- Grips the floor under a front foot of a stepladder; it must not slip on or mark smooth floors, wet or dry.
- It sits in a pocket under a plastic sole, 35 x 82 mm with 2.5 mm corner radii and 2 mm deep. The sole must stay 3.5 mm off the floor.
- Six 5.5 mm holes go through the sole above the pocket, where it is 2.9 to 3.3 mm thick. From the pocket's middle (across, along) they are at -11/±26, 6/±26 and 0/±10 mm.
- Above the holes there is free space, but no access for a tool once the foot is on its rail.
- Load: up to 900 N straight down, when the user stands at one end of the lowest step.
- Two per ladder: 200,000 a year.

Rubber grips smooth floors and is soft enough to take up small unevenness. Compression moulding makes pad and fixings in one piece, so nothing metal can reach the floor.

The pad fills the 35 x 82 mm pocket and is 5.5 mm thick: 2 mm in the pocket and 3.5 mm proud. Thirteen cross grooves, 3 mm wide and 3 mm deep at 6 mm pitch, let water out and give edges that bite. They stop 0.5 mm short of the sole. The ribs left between them cover about 35 x 43 = 1,500 mm², so 900 N presses with 0.6 MPa.

Six studs of 5.5 mm hold it. Each ends in a 7 mm head, tapered to 4.5 mm at the tip, that squeezes through its hole and springs out behind the sole. Stud lengths follow the sole's changing thickness, so every head seats. The heads are small enough to strip from the mould.

The model, in CadQuery:

```python
"""Front pad."""

from math import radians, tan
import cadquery as cq

RAIL_WALL = 3
FOOT_WALL = 3
SOLE_TOP = 9
SOLE_RIM = 2.5
SOLE_LEDGE = 1
SOLE_CORNER = 5
SOLE_FALL = 1.5
FRONT_SOLE = (40, 87)
FRONT_STUDS = ((-11, 26), (6, 26), (0, 10))
STUD_D, STUD_HEAD, STUD_TIP = 5.5, 7, 2
PAD_T = 5.5
PAD_GROOVE = (3, 3)
PAD_PITCH = 6
SIDES = (1, -1)


def stud_points(studs):
    return [(x, side * y) for x, y in studs for side in SIDES]


def sole_floor(size, x):
    """Height of the sole's top face over the ground at x; it falls toward -x, as draft."""
    return SOLE_TOP - (size[0] / 2 - SOLE_LEDGE - RAIL_WALL - FOOT_WALL - x) * tan(radians(SOLE_FALL))


size = FRONT_SOLE
studs = FRONT_STUDS

pad = (
    cq.Workplane("XY")
    .rect(size[0] - 2 * SOLE_RIM, size[1] - 2 * SOLE_RIM)
    .extrude(PAD_T)
    .edges("|Z")
    .fillet(SOLE_CORNER - SOLE_RIM)
)

grooves = (
    cq.Workplane("YZ")
    .rarray(PAD_PITCH, 1, size[1] // PAD_PITCH - 1, 1)
    .slot2D(2 * PAD_GROOVE[1], PAD_GROOVE[0], 90)
    .extrude(size[0], both=True)
)
pad = pad.cut(grooves)

stud = (
    cq.Workplane("XZ")
    .polyline([
        (0, PAD_T - SOLE_TOP),
        (STUD_D / 2, PAD_T - SOLE_TOP),
        (STUD_D / 2, 0),
        (STUD_HEAD / 2, 0),
        (STUD_D / 2 - 0.5, STUD_TIP),
        (0, STUD_TIP),
    ])
    .close()
    .revolve(360, (0, 0, 0), (0, 1, 0))
)
for x, y in stud_points(studs):
    pad = pad.union(stud.translate((x, y, sole_floor(size, x + STUD_HEAD / 2))))

result = pad
```
